- Carries a syringe plunger's push to the two links of a toy claw.
- Datum: midpoint between the link pins, x forward, heights from the slider's underside.
- Link pins at (0, ±5.6). The slider turns on their journals, 2.6 mm across and 2.2 mm long.
- The plunger's thumb disc is 10.8 mm across and 1.3 mm thick, centred at x = −8.9 and height 6.15 mm.
- A 2 mm thick upright key enters from below on the centreline. Its prongs stand at x = −15.3 to −13.1 and 0.7 to 3.3, each with a 2 mm hook pointing rearward. It enters 2.1 mm ahead of its place, then slides back, and must sit tight.
- A 2 mm strap round slider and plunger passes at x = −16.3.
- Push 18 N, pull 5 N.
- Behind x = −22 the room is taken.
- 50,000 a year; adjoining flat parts are 2 mm basswood plywood.

Journals of 2.2 mm suit the 2 mm plywood of the adjoining parts, with 0.2 mm of end play. Everything is a through cut, so the laser makes it in one job. The pin holes are 2.8 mm.

The disc dips 1.25 mm into a closed cross slot 1.5 mm wide, so one slot takes both push and pull. Behind it a 4.4 mm mortise lets the rear prong and its hook through. The front prong gets an open notch. Both are 1.95 mm wide, 0.05 mm tight on the key.

Between mortise and disc slot only 1.25 mm of wood remains. It helps to carry the 5 N pull; the 18 N push goes into the wood ahead of the disc.

The strap sits on a 10 mm wide neck, in a 3 mm gap closed by a 15 mm bar that stops it slipping off.

The part in FreeCAD (millimetres):

```python
"""Slider."""

import FreeCAD as App
import Part
from FreeCAD import Vector

SHEET = 2  # basswood plywood, sanded to this or up to 0.1 over
JOURNAL_D = 2.6
RUN_HOLE_D = JOURNAL_D + 0.2
SLOT_PLAY = 0.2  # along x: of the thumb disc in its slot, and of the key in the mortise as it enters
HANDLE_W = 19
SLIDER_PIN_Y, SLIDER_R = 5.6, 2
SLIDER_FRONT, SLIDER_REAR = 3.6, -14.6
TAIL_END, TAIL_BAR, TAIL_W, TAIL_NECK_W, TAIL_R = -19.2, 1.6, 15, 10, 0.5
DISC_X, DISC_SLOT_L = -8.9, 11.6
PRONG_XS, PRONG_W = (-15.3, 0.7), 2.2  # the rear faces of the key's two prongs, and the rear one's width
HOOK_L = 2  # both prongs hook rearward over the slider; the rear hook packs it against the plunger
KEY_GRIP = 0.05  # the key's interference in the slider, on its faces and under its hooks
DISC_T = 1.3


def mirrored(half):
    return [*half, *((x, -y) for x, y in reversed(half))]


def from_rear(x, length, width):
    return Part.makeBox(length, width, SHEET, Vector(x, -width / 2, 0))


def rounded(box, radius):
    return box.makeFillet(radius, [e for e in box.Edges if e.BoundBox.ZLength > SHEET / 2])


slider = rounded(from_rear(SLIDER_REAR, SLIDER_FRONT - SLIDER_REAR, HANDLE_W), SLIDER_R)
slider = slider.multiFuse([  # the tail, whose bar keeps the tie on
    from_rear(TAIL_END, SLIDER_REAR - TAIL_END, TAIL_NECK_W),
    rounded(from_rear(TAIL_END, TAIL_BAR, TAIL_W), TAIL_R),
]).removeSplitter()

# mortise for the rear prong and its hook
slider = slider.cut(from_rear(PRONG_XS[0], PRONG_W + HOOK_L + SLOT_PLAY, SHEET - KEY_GRIP))
# notch for the front prong
slider = slider.cut(from_rear(PRONG_XS[1], SLIDER_FRONT - PRONG_XS[1], SHEET - KEY_GRIP))
# the thumb disc stands in this slot
slot_w = DISC_T + SLOT_PLAY
slider = slider.cut(from_rear(DISC_X - slot_w / 2, slot_w, DISC_SLOT_L))

for x, y in mirrored([(0, SLIDER_PIN_Y)]):
    slider = slider.cut(Part.makeCylinder(RUN_HOLE_D / 2, SHEET, Vector(x, y, 0)))

result = slider.removeSplitter()
Part.show(result)
```
